A toy robot can be rebuilt as a tank, and this flap becomes the tank's right side. On the walking robot it lies folded up against the inner face of the right shin. The datum is the middle of its hinge; depths are from the shin's face.
- The hinge's axis is 1.2 mm deep and tilted 12.5 degrees, its rear end higher. Two pairs of sprung jaws stand on the shin, each from 0.6 to 4.2 mm to one side of the datum. They are 3.9 mm high and 2.7 mm deep, with flat, parallel seats 1.85 mm apart behind a mouth of 1.7 mm.
- The flap snaps in by hand, opens through 180 degrees and stays where it is put.
- The leg's drive passes at a depth of 2.8 mm.
- A toe arm lies behind the flap, 11 mm forward of the datum. It springs out to 0.75 mm deep when the toe is fitted.
- 200,000 a year.

Only 2.8 mm lies between shin and drive, so the flap is a flat ABS plate, 2.2 mm thick. It stands 0.1 mm off the shin and leaves 0.5 mm to the drive.

The hinge is moulded in. A 2 mm bar runs along the lower edge, across a notch of 9.2 mm that clears the jaws. The seats are 0.15 mm smaller than the bar, and that drag holds the flap at any angle. A narrow web between the two pairs of jaws ties the bar's middle to the plate, so it doesn't bow as it snaps in.

The face toward the shin is hollowed by 0.8 mm inside a rim. The hollow extends to the front corner, where the toe's arm needs the room. Slanted windows lighten the plate.

The mould opens square to the plate. The windows and the notch narrow toward the shin, so their steel stands in the half on the drive's side. It grips the piece at least 1.4 mm deep, the rim only 0.8 mm, so the piece stays in that half, and the ejectors must be there too. The gate is at the rear corner.

The model, in CadQuery:

```python
"""Right skirt, drawn where it lies on the standing robot, which faces -y: z is up from the floor, and x = 0 is the robot's middle.

The middle of the hinge is at (-21.2, 4.2, 9.5), and the shin's face at x = -22.4.
"""

from math import atan2, cos, radians, sin, tan
import cadquery as cq

DRAFT = 1
WALL = 1.2
PLAY = 0.25  # on the diameter of a running fit
SKIRT_X = (20.1, 22.3)
SKIRT_LEAN, SKIRT_SLANT, SKIRT_HINGE = 12.5, 20, (sum(SKIRT_X) / 2, 4.2, 9.5)
SKIRT = [(-11.9, -0.4, 1.5), (-12.6, 33.8, 3), (-2, 33.5, 5), (18.6, 20, 3), (19, -0.4, 1.5)]  # along its hinge, and up from it
SKIRT_BAR = 2
JAW_SPAN = (0.6, 4.2)


def sketch(level, corners, inset=0):
    """A convex outline with rounded corners, square to x at level, drawn in by inset."""
    points = [cq.Vector(*c[:2]) for c in corners]
    after = points[1:] + points[:1]
    hand = 1 if sum(p.cross(q).z for p, q in zip(points, after)) > 0 else -1
    ways = [(q - p).normalized() for p, q in zip(points, after)]
    bends = []
    for corner, point, come, go in zip(corners, points, ways[-1:] + ways, ways):
        turn = atan2(come.cross(go).z, come.dot(go))
        point = point + cq.Vector(0, 0, hand).cross(come + go) * (inset / (1 + cos(turn)))
        if len(corner) == 2:
            bends.append([point])
            continue
        r = max(corner[2] - inset, 0.2)
        leg, sag = r * tan(abs(turn) / 2), r / cos(turn / 2) - r
        bends.append([point - come * leg, point + (go - come).normalized() * sag, point + go * leg])
    bends = [[(p.x, p.y) for p in bend] for bend in bends]
    outline = cq.Workplane("YZ", origin=(level, 0, 0)).moveTo(*bends[-1][-1])
    for bend in bends:
        outline = outline.lineTo(*bend[0])
        if len(bend) == 3:
            outline = outline.threePointArc(bend[1], bend[2])
    return outline.close().val()


def oblong(at, width, height, r=0, slant=0):
    """A rectangle about a point, turned by slant."""
    c, s = cos(radians(slant)), sin(radians(slant))
    ends = [(i * width / 2, j * height / 2) for i, j in ((-1, -1), (1, -1), (1, 1), (-1, 1))]
    return [(at[0] + a * c - b * s, at[1] + a * s + b * c, *([r] if r else [])) for a, b in ends]


def slot(at, length, width, slant=0):
    return oblong(at, length, width, 0.46 * width, slant)


def pad(corners, start, end, inset=0):
    """An extrusion along x that narrows by its draft from start to end."""
    far = inset + abs(end - start) * tan(radians(DRAFT))
    sections = [sketch(start, corners, inset), sketch(end, corners, far)]
    return cq.Workplane(obj=cq.Solid.makeLoft(sections, True))


def make_left_skirt():
    """The tank's side skirt, folded up against the inner side of the shin. It swings open about a bar in its lower edge."""
    (inner, outer), (near, far) = SKIRT_X, JAW_SPAN
    tongue, notch = slot((3.8, 28.4), 22, 7.6, 90), oblong((0, 0), 2 * far + 0.8, 5.8)

    tray = pad(SKIRT, outer + 0.1, outer - 0.8, inset=1.3)
    tray = tray.union(pad(oblong((-11, 2), 6.4, 8, 1), outer + 0.1, outer - 0.8))  # room for the toe's arm to spring
    for outline in (tongue, notch):
        tray = tray.cut(pad(outline, outer - 1, outer + 0.2, inset=-WALL))

    plate = pad(SKIRT, outer, inner).faces("<X").edges().fillet(0.9)
    plate = plate.cut(tray).cut(pad(tongue, inner - 0.1, inner + 1.1))
    for at, length, way in (((-5.9, 25.8), 8.3, -1), ((-5.4, 17.2), 8.3, -1), ((12.4, 17.4), 7.6, 1), ((11.3, 9.9), 9, 1)):
        outline = oblong(at, length, 3.8, 0.4, -SKIRT_SLANT)
        outline = [(y, z, 1.7 if way * (y - at[0]) > 0 else r) for y, z, r in outline]
        plate = plate.cut(pad(outline, inner - 0.1, outer + 0.1))
    plate = plate.cut(pad([(-9.3, 8.2, 1.6), (-8.8, 12.6, 1.6), (11.3, 5.4, 0.4), (0, 4.8, 2)], inner - 0.1, outer + 0.1))
    plate = plate.cut(pad(notch, inner - 0.1, outer + 0.1))

    bar = cq.Workplane("XZ", origin=(SKIRT_HINGE[0], 0, 0)).circle(SKIRT_BAR / 2).extrude(far + 1.2, both=True)
    web = cq.Workplane("XY", origin=(SKIRT_HINGE[0], 0, 1.7)).box(outer - inner - 0.1, 2 * near - PLAY, 3.4)
    plate = plate.union(bar).union(web)
    return plate.rotate((0, 0, 0), (1, 0, 0), SKIRT_LEAN).translate((0, *SKIRT_HINGE[1:]))


result = make_left_skirt().mirror("YZ")
```
